- Left foot of a 175 g walking toy, which at every other step stands on this piece alone.
- Datum: the ankle servo's output axis, which runs fore and aft 7.6 mm above the floor, and the rear face of the servo's ears.
- The servo lies on its side, its lower side 2.0 mm above the floor. Its case runs from 5.6 mm inward to 16.9 outward, and from 4.5 ahead to 14.5 behind.
- Its ears are 1.8 mm thick, from 10.1 mm inward to 21.4 outward. A collar of 11 mm diameter round the axis reaches 7.7 mm ahead.
- From 11.5 mm ahead, the tilting leg sweeps down to 2.85 mm above the floor.
- The toy's mid-plane is 13.2 mm inward; stay 5 mm clear of it. Outward, ahead and behind there are 50 mm.
- The weight may act up to 20 mm outward of the axis. The servo applies up to 0.12 N·m.
- Dry tables; 200 a year.

A wide, light, flat foot suits 2.5 mm plywood, routed in one setting with the servo's seat. Its top stays below the sweep of the leg.

The sole is 45 × 78 mm. It reaches 38 mm outward of the axis and 39 mm fore and aft, so the weight at 20 mm is well inside. Its inner edge is 7 mm inward of the axis, which leaves about 6 mm to the mid-plane. The corners are clipped by 5 mm.

The seat is 1 mm deep. With 0.5 mm of foam tape under it, the servo sits 0.5 mm below the top face, and the seat's walls place and square it. Play is 0.15 mm a side.

The ears and the collar also dip below the top face, so the seat has a slot for the outer ear and a 5 mm wide bay for the collar. The inner ear overhangs the edge by about 3 mm, so the seat runs out there. Inside corners have a 1 mm radius for the cutter.

The part in build123d (millimetres):

```python
"""Sole. The left one. Its seat places and clocks the ankle servo, which is stuck in it over its whole side.
Origin under the sole's middle, x outward, y to the rear, z up: the servo's axis is at x = -15.55, z = 7.6, the rear face of its ears at y = 0."""

from build123d import *

STRIP_T = 1.5
SERVO_L = 22.5
SERVO_NOSE = 5.6  # axis to the lead end
SERVO_TAIL = SERVO_L - SERVO_NOSE
SERVO_MID = SERVO_NOSE - SERVO_L / 2
SERVO_DOWN, SERVO_UP = 14.5, 4.5
EAR_SPAN = 31.5
EAR_T = 1.8
COLLAR_H = 3.2
COLLAR_TOP = SERVO_UP + COLLAR_H
SPLINE_H = 2.8
SPLINE_TOP = COLLAR_TOP + SPLINE_H
HORN_FACE = SPLINE_TOP + 1
SOLE_L, SOLE_W, SOLE_T, SOLE_CLIP = 78, 45, 2.5, 5
SOLE_GAP, SOLE_Y = 12.5, -1
SOLE_X = (SOLE_GAP + SOLE_W) / 2
SEAT_DEPTH, SEAT_PLAY, SEAT_CORNER, SEAT_BAY = 1, 0.15, 1, 5  # the ankle servo's seat in the sole
HIP_X = 13.2
SHIN_Y = -14
ANKLE_Y = SHIN_Y + STRIP_T + HORN_FACE


def servo_seat():
    """The side of the left ankle servo, in the sole's coordinates: its case, a slot for its ear and a bay for its collar. It runs out at the sole's inner edge."""
    with BuildSketch(mode=Mode.PRIVATE) as seat:
        with Locations((HIP_X - SOLE_X, ANKLE_Y - SOLE_Y)):
            with Locations((SERVO_TAIL + SEAT_PLAY, (SERVO_DOWN - SERVO_UP) / 2)):
                Rectangle(SERVO_L + SEAT_BAY, SERVO_DOWN + SERVO_UP + 2 * SEAT_PLAY, align=(Align.MAX, Align.CENTER))
            with Locations((0, -EAR_T / 2)):
                Rectangle(EAR_SPAN / 2 - SERVO_MID + SEAT_CORNER, EAR_T + 2 * SEAT_PLAY, align=(Align.MIN, Align.CENTER))
            Rectangle(SEAT_BAY, COLLAR_TOP + SEAT_PLAY, align=(Align.CENTER, Align.MAX))
    return seat.sketch


with BuildPart() as sole:
    with BuildSketch() as plan:
        Rectangle(SOLE_W, SOLE_L)
        chamfer(plan.vertices(), SOLE_CLIP)
    extrude(amount=SOLE_T)
    with BuildSketch(Plane.XY.offset(SOLE_T)) as seat:
        add(servo_seat())
        by_x, by_y = seat.vertices().group_by(Axis.X), seat.vertices().group_by(Axis.Y)
        fillet([*by_x[-1], *by_y[0], *by_x[-2].sort_by(Axis.Y)[::3]], SEAT_CORNER)
    extrude(amount=-SEAT_DEPTH, mode=Mode.SUBTRACT)

result = sole.part
```
